- Limits a switch shaft to a 60° turn, taking up to 4 Nm from the hand at either end.
- Shaft: 7 mm square, its flats upright and level at the off position.
- Fixed plastic lugs start 10 mm from the shaft axis. Their faces run parallel to lines at 30° above and below horizontal, 4 mm outside them, on both sides of the shaft.
- The space is 2.5 mm deep along the shaft and free to 18 mm radius.
- Behind it is an open round room with a rim from 11.6 to 12.8 mm radius. The stop must not drop into that room at any angle.
- Needed: 30,000 a year, for indoor air.

The shaft's corners set the material. With a lever of about 3 mm, 4 Nm puts some 330 N on each of four corners, over the thickness of a thin plate. I therefore stamp it from 2 mm C45 and zinc-plate it. That leaves 0.5 mm of the depth free.

Two opposite arms share the load and put no side force on the shaft. They are 8 mm wide, which brings their edges flush to the lugs at ±30°. They reach 15 mm out: past the rim at 12.8 mm, so the plate always lies on it, and with about 4 mm of straight edge on each lug. At 12 mm radius an arm carries 167 N.

The 7.15 mm square hole is turned 30° to the arms, since the shaft's flats are upright when the arms lie at one end of travel. One die cuts hole and outline together to keep that angle true.

The part in build123d (millimetres):

```python
"""Stop plate, drawn halfway through the turn, with its arms level. They meet the fixed lugs at both ends of the turn, and lie on the rim behind the plate all the way"""

from build123d import *

THROW = 60
SQUARE = 7.15
SQUARE_R = 0.4
ARM_R, ARM_W, ARM_T = 15, 8, 2
CUT = Mode.SUBTRACT


def mirrored(corners):
    return corners + [(-x, y, r) for x, y, r in corners[::-1]]


def turned(corners):
    return corners + [(-x, -y, r) for x, y, r in corners]


def blank(outline):
    """A face from its corners (x, y, radius)."""
    with BuildSketch(mode=Mode.PRIVATE) as s:
        Polygon(*[c[:2] for c in outline], align=None)
        for x, y, r in outline:
            if r:
                fillet(s.vertices().sort_by_distance((x, y, 0))[0], r)
    return s.sketch


def stop_outline():
    return turned(mirrored([(ARM_R, ARM_W / 2, 1), (8.5, ARM_W / 2, 1.5), (4, 8, 3)]))


with BuildPart() as p:
    with BuildSketch():
        add(blank(stop_outline()))
        RectangleRounded(SQUARE, SQUARE, SQUARE_R, rotation=-THROW / 2, mode=CUT)
    extrude(amount=ARM_T)

result = p.part
```
